Design the piece that holds down the battery in a small cart robot, so that it stays put when the cart is lifted, tilted or knocked. The 300 g soft-sleeved lithium pack is 112 mm long, 68 mm wide and 20 mm high, and sits in a pocket 2 mm deep in a plywood floor. On it lies a foam pad, 100 x 30 mm and 8 mm thick, that should be squeezed by 2.6 mm; it then pushes back with about 60 N. The floor has holes for M4 bolts on the pack's long centreline, 71 mm either side of its middle. The lid is 65 mm above the floor. The pack must lift out for replacement, and nothing hard may press on its cells. Ten a year, in a dry box.

A hat-shaped strip over the pack does the job: laser-cut from 2.28 mm 5052 sheet, then given four bends. This alloy bends to an inside radius of one thickness without cracking.

The height sets the squeeze. The pack stands 18 mm above the floor and the foam should end at 5.4 mm, so the underside of the bridge is at 23.4 mm. The feet stand solidly on the floor, so overtightening the bolts cannot crush the cells.

The strip is 30 mm wide to match the foam. Its uprights stand 115 mm apart, 1.5 mm clear of each end of the pack, and back up the pocket against lengthwise sliding. The foam's 60 N, spread over the middle 100 mm of that span, gives 60 x (115 / 4 - 100 / 8) = 975 N mm, or 0.98 N m, and 38 MPa at most.

Each foot ends 78.5 mm from the middle and has a 4.5 mm hole at 71 mm. Two bolts free the pack.

The part in FreeCAD (millimetres):

```python
"""Battery strap. A hat section whose feet stand on y = 0."""

import FreeCAD as App
import Part
from FreeCAD import Vector

hole = {3: 3.4, 4: 4.5, 5: 5.5, 6: 6.6, 8: 9}  # clearance holes
cheek_t = 2.28
battery_l = 112
battery_h = 20
battery_sink = 2
strap_w, strap_t, strap_foot, strap_bolt_x = 30, cheek_t, 21, 71
cushion_t = 8
cushion_squeeze = 2.6
strap_h = battery_h - battery_sink + cushion_t - cushion_squeeze
sides = (-1, 1)


def drill(shape, at, along, d, deep):
    """Takes a hole out of the shape."""
    return shape.cut(Part.makeCylinder(d / 2, deep, Vector(*at), Vector(*along)))


def round_corners(shape, corners, radius):
    """Rounds the edges along z at the corners (x, y), on both sides of the strap."""
    edges = []
    for e in shape.Edges:
        c = e.CenterOfMass
        if abs(c.z) < 0.01 and any(
            abs(abs(c.x) - x) < 0.01 and abs(c.y - y) < 0.01 for x, y in corners
        ):
            edges.append(e)
    return shape.makeFillet(radius, edges)


strap_x = battery_l / 2 + 1.5

x, top = strap_x + strap_t, strap_h + strap_t
under = [(strap_x + strap_foot, 0), (strap_x, 0), (strap_x, strap_h)]
over = [(strap_x + strap_foot, strap_t), (x, strap_t), (x, top)]
outline = [
    *under,
    *((-u, v) for u, v in reversed(under)),
    *((-u, v) for u, v in over),
    *reversed(over),
]
points = [Vector(u, v, -strap_w / 2) for u, v in outline]
profile = Part.Face(Part.makePolygon(points + points[:1]))
part = profile.extrude(Vector(0, 0, strap_w))

# bent to an inside radius of its thickness
part = round_corners(part, [over[1], under[2]], strap_t)
part = round_corners(part, [under[1], over[2]], 2 * strap_t)

for s in sides:
    part = drill(part, (s * strap_bolt_x, 0, 0), (0, 1, 0), hole[4], strap_t)

result = part
Part.show(result)
```
